A control panel of about 13 kg, with its swivel, hangs from a support arm on an upright member, which is the part to design. Bought fittings at both ends have sockets for a 70 mm square section: the upper one is 48 mm deep, the lower one 54, and the bottoms of the sockets are 478 mm apart. Each fitting is held by two M6 screws through the same side, 12 and 36 mm from the upper end and 14 and 38 mm from the lower. Two cables of 10 and 6 mm run down inside. An operator may push the panel sideways with 200 N, about 0.7 m below the upper socket. The yearly need is 40.

The sockets ask for a 70 mm square and the cables for a hollow one, so this is a length of standard square tube, sawn to 478 mm. I take S235 with a 3 mm wall.

Bending decides little. 200 N at 0.7 m is 140 N m, and the section modulus is about 17 000 mm³, so the stress is some 8 N/mm². The wall is set by the threads instead: 3 mm give three turns of M6. The four screws draw the tube against one wall of each socket and carry the panel's 130 N in shear. The push loads them far more: it tips the tube in the upper socket, and when it comes square to the screwed face, the screw 36 mm from the edge on which the tube tips may have to hold 140 N m / 0.036 m, about 3.9 kN, in pull. Three turns in S235 yield at about 6 kN, so that is enough; should the wall bow first, the socket's far wall stops the tube.

All four holes are in one face, which lets them be drilled and tapped in one clamping. They go through that wall only. The inside is 64 mm wide, so the cables and their plugs pass easily. The tube is painted.

The part in CadQuery (millimetres):

```python
"""Drop tube, upright as it hangs. z = 0 is the support arm's axis, 62 mm above the tube's upper end."""

import cadquery as cq

ARM_TUBE = 70
WALL = 3
DROP = 602

DROP_TUBE = (-62, -DROP + 62)
DROP_SCREW_D = 6  # the pendant hangs on them in shear
ELBOW_SOCKET, COUPLING_SOCKET = DROP_TUBE[0] - 24, DROP_TUBE[1] + 26


def square_tube(size, wall, span):
    start, length = min(span), max(span) - min(span)
    outside = cq.Workplane("XY", origin=(0, 0, start)).rect(size, size).extrude(length).edges("|Z").fillet(2 * wall)
    bore = (
        cq.Workplane("XY", origin=(0, 0, start))
        .rect(size - 2 * wall, size - 2 * wall)
        .extrude(length)
        .edges("|Z")
        .fillet(wall)
    )
    return outside.cut(bore)


# tapped holes through the +Y wall, two at each socket
threads = (
    cq.Workplane("XZ", origin=(0, ARM_TUBE / 2, 0))
    .pushPoints([(0, socket + z) for socket in (ELBOW_SOCKET, COUPLING_SOCKET) for z in (-12, 12)])
    .circle(DROP_SCREW_D / 2)
    .extrude(9)
)

result = square_tube(ARM_TUBE, WALL, DROP_TUBE).cut(threads)
```
